This plate roofs the scanner slot of a mobile robot and carries the cover above it. Datum: the robot's axis, x forward, z = 0 on the plate's underside.

- It lies on a wall of 160 mm radius, cut off flat at x = 110 in front of the axis, and is held by four M5 screws at (±100, ±112).
- A two-part cover stands on it at z = 9. Its foot is a rounded square 396 mm across, with corner arcs of 127 mm radius centred at (±62, ±62). Inside, it is 389 mm wide at the foot and 385.5 mm 3 mm higher. Its halves meet at x = 0 and have draft from there, which brings each side wall up to 1.2 mm further in, most of all near x = ±65. The plate must locate it.
- Raised for service, the plate passes over the battery's room (138 mm radius, cut off at x = 104, its corners rounded to 12 mm) and a 50 mm square scanner at x = 140.
- Two floor sensors are bonded on top. Their beams enter at (148, ±65), turned 9° outward and 24° down. Each holder has a locating tongue 9.6 mm wide, ending 26.3 mm behind that point.
- Visible; 20 needed yearly.

A flat plate with one step does the whole job, so I rout it from ABS sheet and paint it; at 20 a year a mould would not pay.

The lower part is 9 mm thick and 414 mm across, which leaves a 9 mm lip outside the cover. Its top edge is rounded to 5 mm. A 3 mm step, 381 mm across, rises inside the cover. At its top, where the cover leans in, it leaves 2.25 mm in the middle of each side, but 1 mm near x = ±65, where the draft takes up the rest. A step 383 mm across would leave less than 0.1 mm there, and the halves could jam.

The opening follows the battery's room exactly. A separate 56 mm square window, 8 mm in front of it, gives the scanner 3 mm of play all round.

Each beam needs 12 / tan 24° = 27 mm of run to cross the full thickness. A slot 10 mm wide reaches 34 mm forward for it, and 26.5 mm back, where its end locates the holder's tongue.

The model, in build123d:

```python
"""Upper ring. The silver roof of the scanner slot; the bell stands on it, round a step."""

import math
from build123d import *

CLEAR = {3: 3.4, 4: 4.5, 5: 5.5, 6: 6.6, 8: 9}  # clearance holes, ISO 273 medium
BASE_CORNER = 76
SIDE_SWEEP = 2.5
UPPER_RING_T = 9
UPPER_RING_HALF = 207
UPPER_RING_R = 5
BELL_STEP, BELL_STEP_HALF = 3, 190.5  # the bell closes round this step, 1 mm clear where its draft brings it closest
OPENING_R, OPENING_FRONT, OPENING_CORNER = 138, 104, 12  # room for the battery
COVER_POSTS = [(x, y) for x in (-100, 100) for y in (-112, 112)]
BELL_CORNER = 62
CLIFF_WINDOW = 10
LOOKOUT_AT = (148, 65)
LOOKOUT_TURN = 9
LOOKOUT_SLOT = (-26.5, 34)
SCANNER_X = 140
SCANNER_W = 50
LOOKOUT_PLANS = [Pos(LOOKOUT_AT[0], s * LOOKOUT_AT[1]) * Rot(0, 0, s * LOOKOUT_TURN) for s in (-1, 1)]


def plan_arcs(half, corner):
    """Centre distance and radius of a side arc, radius of a corner arc, and the point where the two meet."""
    back = SIDE_SWEEP * corner
    turn = math.atan2(1, 1 + SIDE_SWEEP)
    side_r = half + back
    return back, side_r, side_r - math.hypot(corner + back, corner), (side_r * math.cos(turn) - back, side_r * math.sin(turn))


def plan(half, z=0, corner=BASE_CORNER):
    """The base's rounded square."""
    _, _, corner_r, (x, y) = plan_arcs(half, corner)
    tip = corner + corner_r / math.sqrt(2)
    with BuildSketch(Plane.XY.offset(z)) as outline:
        with BuildLine():
            for quarter in range(4):
                points = [Vector(*p).rotate(Axis.Z, 90 * quarter) for p in ((x, -y), (half, 0), (x, y), (tip, tip), (y, x))]
                ThreePointArc(*points[:3])
                ThreePointArc(*points[2:])
        make_face()
    return outline.sketch


def edges_at(part, z):
    return [e for e in part.edges() if abs(e.start_point().Z - z) < 1e-3 and abs(e.end_point().Z - z) < 1e-3]


def opening(z=0):
    """The D-shaped room for the battery and the window for the scanner."""
    with BuildSketch(Plane.XY.offset(z)) as room:
        Circle(OPENING_R)
        with Locations((OPENING_FRONT + OPENING_R, 0)):
            Rectangle(2 * OPENING_R, 2 * OPENING_R, mode=Mode.SUBTRACT)
        fillet([v for v in room.vertices() if v.X > 0], OPENING_CORNER)
        with Locations((SCANNER_X, 0)):
            RectangleRounded(SCANNER_W + 6, SCANNER_W + 6, 7)
    return room.sketch


def lookout_slots():
    """The far cliff sensors look through these"""
    back, ahead = LOOKOUT_SLOT
    with BuildSketch() as slots:
        with Locations(*LOOKOUT_PLANS), Locations(((back + ahead) / 2, 0)):
            SlotOverall(ahead - back, CLIFF_WINDOW)
    return slots.sketch


with BuildPart() as ring:
    extrude(plan(UPPER_RING_HALF, corner=BELL_CORNER), amount=UPPER_RING_T)
    fillet(edges_at(ring.part, UPPER_RING_T), UPPER_RING_R)
    extrude(plan(BELL_STEP_HALF, corner=BELL_CORNER), amount=UPPER_RING_T + BELL_STEP)
    extrude(opening(), amount=UPPER_RING_T + BELL_STEP, mode=Mode.SUBTRACT)
    extrude(lookout_slots(), amount=UPPER_RING_T + BELL_STEP, mode=Mode.SUBTRACT)
    with Locations(*COVER_POSTS):
        Hole(CLEAR[5] / 2)

result = ring.part
```
